The electronics bay of a small outdoor quadcopter needs a lid that also carries the video transmitter. It rests on four hexagon standoffs, 5 mm across flats and tapped M3, on a 30.5 mm square; their tops are the datum plane, and the square's centre is the origin. Screws from above clamp it with about 330 N each, and the standoffs mustn't turn as they are tightened. Four round fan lips of 52.8 mm radius, centred at x and y of ±56.6 mm, stand beside it and mustn't be touched. A three-core lead comes up at x -7.5, y 13. A small stand under the aerial's socket, at x 7.6, y 21, has to be located in y, while a notch in the transmitter's cover holds it in x; it presses down with up to 20 N. A 22 x 12 mm receiver is taped below, at y -3. The boards underneath give off heat, and their tallest parts end 12 mm below the datum. Five are needed a year.

A 2 mm plate in solid ASA fits the star-shaped room between the lips, with 0.6 mm of clearance, and its wings reach 36.7 mm from the centre. It is printed with its top face on the bed, so rim and seats build upward without supports.

Four rows of 2 mm slots let heat out of the bay. The first slot at the rear also locates the aerial's stand in y; along the slot, only the cover's notch holds it. On the front and rear wings a 1.8 mm rib crosses the first two slots.

Slots weaken the wings, so a rim 1.8 mm wide hangs 4 mm below the edge and tapers toward the tips. At each standoff a hexagonal pocket, 5.4 mm across and 2 mm deep, locates the plate and keeps the standoff from turning. A screw's 330 N on the standoff's 12.6 mm² end is 26 MPa, which is why the plate is solid there. A 7 x 5 mm hole passes the lead.

The part in build123d (millimetres):

```python
"""Deck. The slotted plate between the lips, with a rim under its edge."""

import math
from build123d import *

DIAGONAL = 160
AXIS = DIAGONAL / 2 / math.sqrt(2)
LIP_R = 52.8
M3_CLEAR = 3.4
STACK = 30.5
STANDOFF_AF = 5
STACK_AT = [(x * STACK / 2, y * STACK / 2) for y in (-1, 1) for x in (-1, 1)]
DECK_T, DECK_REACH, DECK_GAP, DECK_EDGE = 2, 36.7, 0.6, 1.5
SLOTS, SLOT_FIRST, SLOT_PITCH, DECK_SLOT, DECK_RIB = 4, 21, 4.1, 2, 1.8
DECK_RIM, RIM_DROP, RIM_TAPER_AT, RIM_TIP_DROP = 1.8, 4, 27, 1.5  # stiffens the wings from below
POCKET_R, POCKET_H, POCKET_PLAY, POCKET_MOUTH = 4.6, 2, 0.4, 6.6  # hexagons that locate the deck and keep the standoffs from turning
DECK_HOLE, DECK_HOLE_AT = (7, 5), (-7.5, 13)  # for the transmitter's lead
UP = (Align.CENTER, Align.CENTER, Align.MIN)
DOWN = (Align.CENTER, Align.CENTER, Align.MAX)


def star(reach, radius):
    """The room between the four ducts, out to reach."""
    with BuildSketch() as plan:
        Rectangle(2 * reach, 2 * reach)
        with GridLocations(2 * AXIS, 2 * AXIS, 2, 2):
            Circle(radius, mode=Mode.SUBTRACT)
    return plan.sketch


plan, field, inside = (star(DECK_REACH, LIP_R + DECK_GAP + inset) for inset in (0, DECK_EDGE, DECK_RIM))
with BuildPart() as part:
    with BuildSketch() as plate:
        add(plan)
        Circle(DECK_REACH, mode=Mode.INTERSECT)
        fillet(plate.vertices(), 2.5)
    extrude(amount=DECK_T)
    with BuildSketch():
        with PolarLocations(0, 4):
            with Locations(*[(SLOT_FIRST + k * SLOT_PITCH, 0) for k in range(SLOTS)]):
                Rectangle(DECK_SLOT, STACK)
        add(field, mode=Mode.INTERSECT)
        with GridLocations(0, 2 * SLOT_FIRST + SLOT_PITCH, 1, 2):
            Rectangle(DECK_RIB, SLOT_PITCH + DECK_SLOT, mode=Mode.SUBTRACT)
        with Locations(*STACK_AT):
            Circle(M3_CLEAR / 2)
        with Locations(DECK_HOLE_AT):
            SlotOverall(*DECK_HOLE, rotation=90)
    extrude(amount=DECK_T, mode=Mode.SUBTRACT)
    # The rim tapers toward the wings' tips
    with BuildSketch(mode=Mode.PRIVATE) as room:
        add(inside)
        Circle(DECK_REACH - DECK_RIM, mode=Mode.INTERSECT)
    with BuildSketch():
        add(plate.sketch)
        add(room.sketch, mode=Mode.SUBTRACT)
    extrude(amount=-RIM_DROP)
    with BuildSketch(Plane.XZ):
        Polygon((RIM_TAPER_AT, -RIM_DROP), (DECK_REACH + 1, -RIM_DROP), (DECK_REACH + 1, -RIM_TIP_DROP), align=None)
    revolve(axis=Axis.Z, mode=Mode.SUBTRACT)
    with BuildSketch():
        with Locations(*STACK_AT):
            Circle(POCKET_R)
        add(plan, mode=Mode.INTERSECT)
    extrude(amount=-POCKET_H)
    with BuildSketch():
        with Locations(*STACK_AT):
            RegularPolygon((STANDOFF_AF + POCKET_PLAY) / 2, 6, major_radius=False)
    extrude(amount=-RIM_DROP, mode=Mode.SUBTRACT)
    with Locations(*[Pos(x, y, -POCKET_H) for x, y in STACK_AT]):
        Cone(POCKET_MOUTH / 2, POCKET_MOUTH / 2 - 1, 1, align=UP, mode=Mode.SUBTRACT)
        Cylinder(POCKET_MOUTH / 2, RIM_DROP, align=DOWN, mode=Mode.SUBTRACT)

result = part.part
```
